A scanner's hood is 1.5 mm aluminium sheet bent to a U, with an inside radius of 41 mm and straight flanks that run to 50 mm behind the centre of the curve; its upper end is free, and this part must hold that end in shape against knocks from hands and branches. M4 screws come through the sheet from both sides, 12 and 38 mm behind the centre and 5 mm below the end. A motor of 54 mm diameter sits on the centre just underneath, and its cable leaves upward and to the rear, so that way must stay open; two are made a year.

Thin sheet with a free edge dents and spreads at a knock, so the end gets a solid frame of its own shape. It is a horseshoe of 6061-T6, milled from plate: 41 mm radius outside to fill the hood, with flanks to 50 mm behind the centre.

The wall is 10 mm all round. That leaves more than enough depth for an M4 thread straight through the flank, and two screws on each side keep the sheet from turning about one. Inside, the radius of 31 mm stays 4 mm clear of the motor's outline.

It is 10 mm high, which puts the screws in the middle of the thickness. The back stays open, so the cable can leave without a hole or a grommet, and the rim can be slid in after the motor is wired.

CAD program (CadQuery, mm):

```python
"""Hood rim."""

import cadquery as cq

SCAN_R = 41
SPINE_Y = 46
SPINE_T = 4
BACK_Y = SPINE_Y + SPINE_T
FRAME_T = 10
RIM_WALL = 10
RIM_SCREWS = (12, 38)


def round_nosed(radius, back):
    """The scanner's section: a half round in front, and straight flanks to y = back."""
    return (
        cq.Workplane("XY")
        .moveTo(-radius, 0)
        .threePointArc((0, -radius), (radius, 0))
        .lineTo(radius, back)
        .lineTo(-radius, back)
        .close()
    )


rim_holes = (
    cq.Workplane("YZ", origin=(0, 0, FRAME_T / 2))
    .pushPoints([(y, 0) for y in RIM_SCREWS])
    .circle(4 / 2)
    .extrude(SCAN_R + 1, both=True)
)

rim = (
    round_nosed(SCAN_R, BACK_Y)
    .extrude(FRAME_T)
    .cut(round_nosed(SCAN_R - RIM_WALL, BACK_Y).extrude(FRAME_T))
    .cut(rim_holes)
)

result = rim
```
